- Guides and seals a 3.96 mm piston rod, travel 8.2 mm, at 200 mm/s.
- Datum: floor of its seat in the aluminium body; plus is toward the piston.
- Seat: 7.5 mm bore, 2.9 mm deep; the reamer stops 0.5 mm above the floor, and the drilled hole left there is 7.35 mm. Above it is a 9.6 mm air groove up to 6.9 mm.
- Below the floor are 5 mm of body wall, which may be opened up to 6.5 mm across, then free space.
- It goes in and out through the 8.0 mm cylinder bore, together with its seals, by hand tool.
- Rod seal: U-cup 4 x 6.5 x 1.6, lips toward the piston. Static seal: O-ring 5.7 x 1.
- A urethane washer, 7.2 mm outside, lands on its top at 6.2 mm with up to 35 N, and air must still get under it.
- Proof pressure 1.05 MPa from above; grease only, no oil in the air.
- 4,000 a year.

A stainless rod sliding on grease alone asks for a bearing metal, so the whole gland is phosphor bronze. Bearing, spigot, shoulder and thread are turned in one chucking, which keeps them on one axis.

I use the wall below the seat for an M6 x 0.5 thread on a 4.8 mm nose. Air and piston both press the gland onto its shoulder, so the thread only keeps it there. The nose also lengthens the 4 mm bearing to 7.9 mm.

The O-ring lies in a groove 1.3 mm wide, above a short 7.2 mm foot that keeps it on the smooth part of the seat. The U-cup has a 1.8 mm pocket and snaps in behind a 5.5 mm mouth.

The head is 7.9 mm, to pass the bore. A slot across it, 1.5 x 0.8 mm, takes a screwdriver and leads air under the washer.

The part in build123d (millimetres):

```python
"""Rod gland. Rod bearing that carries the rod seal and an O-ring; it is screwed in from the head, and comes out with both."""

import math
from build123d import *

EDGE = 0.2  # broken edges
BORE = 8
ROD = 4
RUNOUT_Z = 34.3
GLAND_D = 7.5
GLAND_Z = 31.4
GLAND_THREAD = 6
SEAL_LEAD_ANGLE = 30
SEAL_CONE = math.tan(math.radians(SEAL_LEAD_ANGLE))
RUN = 0.04
SLIP = 0.1
STATIC_GROOVE_W, STATIC_GROOVE_DEEP = 1.3, 0.8  # for a 1 mm cord, from the bore's wall
ROD_SEAL_D, ROD_SEAL_H = 6.5, 1.6  # pneumatic U-cup
GLAND_NOSE, GLAND_NECK_D, GLAND_NECK_L = 4.8, 5.3, 1.5  # threaded nose and its relief
GLAND_FOOT_D, GLAND_FOOT_L = 7.2, 0.6  # keeps the O-ring on the reamed wall
GLAND_HEAD_D, GLAND_HEAD_Z, GLAND_L = BORE - SLIP, RUNOUT_Z - GLAND_Z + 0.2, 6.2  # the head stays clear of the seat's mouth
CUP_GROOVE_W, GLAND_MOUTH = ROD_SEAL_H + 0.2, 5.5  # the rod seal snaps in behind the mouth
GLAND_SLOT_W, GLAND_SLOT_DEEP = 1.5, 0.8  # for a screwdriver; it also lets the air under the bumper


def turned(*profile):
    """A solid of revolution about z through (diameter, z) points."""
    with BuildPart() as solid:
        with BuildSketch(Plane.XZ):
            with BuildLine():
                Polyline(*[(d / 2, z) for d, z in profile], close=True)
            make_face()
        revolve(axis=Axis.Z)
    return solid.part


spigot, groove, land = GLAND_D - RUN, GLAND_D - 2 * STATIC_GROOVE_DEEP, GLAND_FOOT_L + STATIC_GROOVE_W
start, step, lip = (GLAND_THREAD - GLAND_NECK_D) / 2, (GLAND_HEAD_D - spigot) / 2, GLAND_HEAD_Z + CUP_GROOVE_W
with BuildPart() as gland:
    add(turned(
        (0, -GLAND_NOSE), (GLAND_NECK_D, -GLAND_NOSE), (GLAND_THREAD, start - GLAND_NOSE), (GLAND_THREAD, -GLAND_NECK_L), (GLAND_NECK_D, -GLAND_NECK_L), (GLAND_NECK_D, 0),
        (GLAND_FOOT_D, 0), (GLAND_FOOT_D, GLAND_FOOT_L), (groove, GLAND_FOOT_L), (groove, land), (spigot, land), (spigot, GLAND_HEAD_Z - step),
        (GLAND_HEAD_D, GLAND_HEAD_Z), (GLAND_HEAD_D, GLAND_L - EDGE), (GLAND_HEAD_D - 2 * EDGE, GLAND_L), (0, GLAND_L)))
    # Bearing, seal groove and mouth
    add(turned(
        (0, -GLAND_NOSE), (ROD, -GLAND_NOSE), (ROD, GLAND_HEAD_Z), (ROD_SEAL_D, GLAND_HEAD_Z), (ROD_SEAL_D, lip),
        (GLAND_MOUTH, lip), (GLAND_MOUTH, GLAND_L - EDGE / SEAL_CONE), (GLAND_MOUTH + 2 * EDGE, GLAND_L), (0, GLAND_L)), mode=Mode.SUBTRACT)
    with BuildSketch(Plane.XY.offset(GLAND_L)):
        Rectangle(BORE, GLAND_SLOT_W)
    extrude(amount=-GLAND_SLOT_DEEP, mode=Mode.SUBTRACT)

result = gland.part
```
